Front cross wall inside a crawler's track pontoon; 40 a year. Datum: its centre, on the axle line; u outward, w up, mm.

- Four rails, 25.4 wide, on edges at w ±118, u ±111: M6.
- Side plates at u ±161: M6 at w ±55 outside, 45 and −95 inside. The inner one is slotted for the ears that reach the bridge, with 0.6 play on each side.
- Battery runners behind: M6 at u ±80, w 82.4 and −81.4.
- Idler guide plate in front, 12.7 thick, on w −23: M8 screws from behind at u ±55.
- The bridge's frame stands in front with 0.6 play. A 16 pin joins it at (−214, 96), an M10 stud at (−187, −53). It may be set down 6 out of line, fore or aft.
- Loads: 1.0 kN down on the stud (a quarter of bridge and payload, times three for surf), 1.7 kN fore-and-aft at the pin from peak drive.
- Flooded with sea water and sand.

All neighbours can meet a flat plate on its faces or edges, so the part is laser-cut from 15.88 mm 6061-T6, milled on the upper ear's ramps, drilled and tapped in a jig, then hard anodised. The thickness lets M6 threads go into the edges with 4.9 mm of metal on each side, and it stiffens the ears.

Two ears reach inward to the bridge. At the upper one 1.7 kN acts 53 mm from the side plate's seat: 90 N m on a section 38 high and 15.88 thick, 56 MPa. The stud's ear is shorter, and its 1.0 kN is minor.

The upper ear runs 36 mm past the pin. Its last 24 mm are ramped by 6.5 on each face, to a 2.9 mm tip, so a section set down 6 mm out of line slides into place. The ramp ends before the pin's hole, which keeps its full length.

Windows take out about 1 kg and let water through. A 26 mm bar crosses them at w −23, to carry the guide plate's screws.

CAD program (CadQuery, mm):

```python
"""Front bulkhead."""

import math
import cadquery as cq

PLATE = 12.7
BAR = 19.05
END_T = 15.88
THREAD_PITCH = {3: 0.5, 4: 0.7, 5: 0.8, 6: 1, 8: 1.25, 10: 1.5, 12: 1.75}
CLEAR = {3: 3.4, 4: 4.5, 5: 5.5, 6: 6.6, 8: 9, 10: 11}
PITCH = 64
TEETH = 15
CARCASS = 6
LUG_H = 22
WINDOW_U = 111
GAUGE = 838
CORD_R = TEETH * PITCH / (2 * math.pi)
WHEEL_R = CORD_R - CARCASS / 2
AXLE_Z = CORD_R + CARCASS / 2 + LUG_H
FRAME_U = 161
RAIL_SEAT = WHEEL_R - PLATE - BAR
OUTER_SCREWS, INNER_SCREWS = (55, -55), (45, -95)
RUNNER_SCREW_U = 80
PIN_X, PIN_Z, PIN_D, PIN_EYE = 205, 274, 16, 20
EAR_NOSE, EAR_RAMP = 36, (24, 6.5)  # a pin's ear reaches this far past the pin, and its ramps steer it between the cross frames
STUD_X = 232
STUD_Z = 125
STUD_EYE = 18
STAY_W = -23
STAY_SCREW_U = 55
STAY_BAR = 26
BATTERY_DEPTH = 92
BATTERY_LID_DEPTH = 58
BATTERY_HALF = (BATTERY_DEPTH + BATTERY_LID_DEPTH) / 2
BOTH = (1, -1)


def drilled(body, plane, points, d, depth):
    return body.cut(cq.Workplane(plane).pushPoints(points).circle(d / 2).extrude(-depth))


def tap_drill(size):
    return round(size - THREAD_PITCH[size], 1)


def tapped(body, plane, points, size, depth):
    """Blind threads, with the tap drill two pitches deeper."""
    body = drilled(body, plane, points, size, depth)
    return drilled(body, plane, points, tap_drill(size), depth + 2 * THREAD_PITCH[size])


PIN_UW, STUD_UW = (PIN_X - GAUGE / 2, PIN_Z - AXLE_Z), (STUD_X - GAUGE / 2, STUD_Z - AXLE_Z)
RUNNER_HOLES = [(i * RUNNER_SCREW_U, w) for i in BOTH for w in (BATTERY_HALF + PLATE / 2 + 1, -BATTERY_HALF - PLATE / 2)]
EARS = [(PIN_UW, PIN_EYE - 1, EAR_NOSE), (STUD_UW, STUD_EYE, STUD_EYE)]  # centre, half height, reach past the centre
STAY_SCREWS = [(k * STAY_SCREW_U, STAY_W) for k in BOTH]

# A cross plate of the pontoon, x along u and y along w
plate = cq.Workplane("XY").box(2 * FRAME_U, 2 * RAIL_SEAT, END_T).edges("|Z").fillet(2)
for (u, w), r, reach in EARS:
    ear = (
        cq.Workplane("XY")
        .center((u - reach) / 2, w)
        .slot2D(reach - u, 2 * r)
        .extrude(END_T / 2, both=True)
    )
    plate = plate.union(ear)

# Two windows, which a bar for the idlers' stay crosses
windows = (
    cq.Workplane("XY")
    .pushPoints([(k * 73, 0) for k in BOTH])
    .rect(120, 128)
    .extrude(END_T / 2, both=True)
    .cut(cq.Workplane("XY").box(2 * FRAME_U, STAY_BAR, END_T).translate((0, STAY_W, 0)))
    .edges("|Z")
    .fillet(12)
)
plate = plate.cut(windows)

for j in BOTH:
    rail_face = cq.Plane((0, j * RAIL_SEAT, 0), (1, 0, 0), (0, j, 0))
    plate = tapped(plate, rail_face, [(i * WINDOW_U, 0) for i in BOTH], 6, 15)
for i, screws in zip(BOTH, (OUTER_SCREWS, INNER_SCREWS)):
    side_face = cq.Plane((i * FRAME_U, 0, 0), (0, 1, 0), (i, 0, 0))
    plate = tapped(plate, side_face, [(w, 0) for w in screws], 6, 17)

tip, (run, drop) = PIN_UW[0] - EAR_NOSE, EAR_RAMP
ramp = (
    cq.Workplane("XZ", origin=(0, PIN_UW[1], 0))
    .polyline([(tip, END_T / 2), (tip, END_T / 2 - drop), (tip + run, END_T / 2)])
    .close()
    .extrude(PIN_EYE, both=True)
)
plate = plate.cut(ramp).cut(ramp.mirror("XY"))

top = cq.Plane((0, 0, END_T / 2), (1, 0, 0), (0, 0, 1))
plate = drilled(plate, top, RUNNER_HOLES, 6, END_T)
plate = drilled(plate, top, [PIN_UW], PIN_D, END_T)
plate = drilled(plate, top, [STUD_UW], 10, END_T)
plate = drilled(plate, top, STAY_SCREWS, CLEAR[8], END_T)

result = plate
```
